- Pivot pin for the float of a pool cleaner: fixed in the float, turning in the eye of a carrying arm.
- Datum: side face of the float, measured outward.
- Float (ABS): blind hole, 8.1 mm at the face and 7.9 mm at its floor, 8 mm deep. It must stay airtight.
- Arm: eye of 8.4 mm at its narrowest, from 0.5 to 5.5 mm outside the face.
- It is put in last, from outside, through the eye.
- Load: 0.4 N, half the float's lift, while it swings through 115° in gritty water.
- Needed: 60,000 a year, two in each cleaner.

With 0.4 N to carry, strength decides nothing here; the joint to the float does. ABS takes the same solvent cement as the float, so the stud is an ABS moulding.

It is 14 mm long: 8 mm fill the blind hole, and 6 mm reach through the arm and end 0.5 mm beyond it. It is thickest, 8.0 mm, at the float's face and tapers by 0.6 degrees both ways. The inner taper matches the hole and leaves a thin film of cement. The outer part has at least 0.4 mm of play in the eye.

The mould parts at the widest point, which lies between float and arm, so no flash rubs in the eye. A core 12 mm deep from the cemented end keeps the wall to 2 mm at most and avoids sink marks on the bearing. The outer end is rounded by 1.5 mm, and the inner one chamfered to enter the hole.

The part in CadQuery (millimetres):

```python
"""Float stud. Cemented into the float, it turns in the eye of an arm.
Z runs outward from the floor of the blind hole in the float's hub; the float's side face, the datum, lies at Z = HUB_DEPTH."""

import math
import cadquery as cq

DRAFT = 1
STUD_D = 8
HUB_DEPTH = 8
STUD_L = 14


def lean(depth, angle=DRAFT):
    return depth * math.tan(math.radians(angle))


stud = (
    cq.Workplane("XZ")
    .moveTo(0, 0)
    .lineTo(STUD_D / 2 - lean(HUB_DEPTH, 0.6), 0)
    .lineTo(STUD_D / 2, HUB_DEPTH)  # tapered like its hub, for a thin film of cement
    .lineTo(STUD_D / 2 - lean(STUD_L - HUB_DEPTH, 0.6), STUD_L)
    .lineTo(0, STUD_L)
    .close()
    .revolve(360, (0, 0), (0, 1))
    .faces(">Z").edges().fillet(1.5)
    .faces("<Z").edges().chamfer(0.4)
)
bore = (
    cq.Workplane("XZ")
    .polyline([(0, 0), (STUD_D / 2 - 1.8, 0), (STUD_D / 2 - 2, STUD_L - 2), (0, STUD_L - 2)])
    .close()
    .revolve(360, (0, 0), (0, 1))
)

result = stud.cut(bore)
```
